Front of a small connector box on a wafer stage. All positions are from its lower left corner, seen from outside.
- Box: 108 wide, 51 high. M3 threads in two uprights at x 4.3 and 103.7, heights 4 and 47.
- Two 25-pin D-subs mounted from behind, centres at x 41.7, heights 14.5 and 36. Shells 39.4 × 9, wide side up, lock screws (4-40) 47.04 apart.
- Three vacuum elbows at x 95, heights 9.5, 24.5 and 39.5. They screw into a block behind and must seal on that block; their seals are 9 across.
- The block is held by M3 screws at x 87, heights 15 and 34.
- People lean on the plugs: 100 N down, 30 mm in front.
- Dry room; visible, black. 200 a year.

Everything here is a hole in a flat sheet, so it is laser-cut from 5052 aluminium, tumbled and anodised black. I make it 1.5 thick.

The D-sub openings are 40.2 × 10, clear of the shell by 0.5 above and below and by 0.36 at the slanted ends. The lock screws have only 0.18 of play each way in their holes, so they locate the plugs and not the cut edge. The elbow holes are 10 across: the 9 mm seals pass through and press on the block, and no air joint depends on the sheet. All screw holes are 3.2, lock screws included, so one size serves.

A hand on a plug gives 100 N × 30 mm = 3 N m. Over the 43 mm between the corner screws that is 70 N. The upper screw nearer the plugs takes 44 N of it, which M3 bears easily.

CAD program (OpenSCAD, mm):

```openscad
// Panel, seen from outside: x to the right, y up, z outward. The brief's lower left corner is at x -93, y 6.

$fn = 96;

BOX_X = [-93, 15];
BOX_Z = [6, 57];
PANEL_T = 1.5;
PANEL_SCREW_X = [-88.7, 10.7];
PANEL_SCREW_Z = [10, 53];
PORT_X = 2;
PORT_Z = [15.5, 30.5, 45.5];
PORT_HOLE = 10;
MANIFOLD_SCREWS = [[-6, 21], [-6, 40]];
DSUB_X = -51.3;
DSUB_Z = [20.5, 42];
DSUB_LOCK = 47.04;
DSUB_CUTOUT = [40.5, 10];

PANEL_SCREW_AT = [for (x = PANEL_SCREW_X, z = PANEL_SCREW_Z) [x, z]];
LOCK_AT = [for (z = DSUB_Z, side = [-1, 1]) [DSUB_X + side * DSUB_LOCK / 2, z]];

module round_corners(r) {
    offset(r = r) offset(delta = -r) children();
}

module span(x, y, r) {
    round_corners(r)
        translate([x[0], y[0]])
            square([x[1] - x[0], y[1] - y[0]]);
}

module d_shape(width, height) {
    lean = height * tan(10);
    w = width / 2 + 0.4;
    h = height / 2;
    round_corners(0.28 * height)
        polygon([[-w, h], [-w + lean, -h], [w - lean, -h], [w, h]]);
}

module panel_face() {
    difference() {
        span(BOX_X, BOX_Z, 0.5);
        for (z = DSUB_Z)
            translate([DSUB_X, z]) d_shape(DSUB_CUTOUT[0], DSUB_CUTOUT[1]);
        for (p = concat(LOCK_AT, PANEL_SCREW_AT, MANIFOLD_SCREWS))
            translate(p) circle(d = 3.2);
        for (z = PORT_Z)
            translate([PORT_X, z]) circle(d = PORT_HOLE);
    }
}

linear_extrude(height = PANEL_T) panel_face();
```
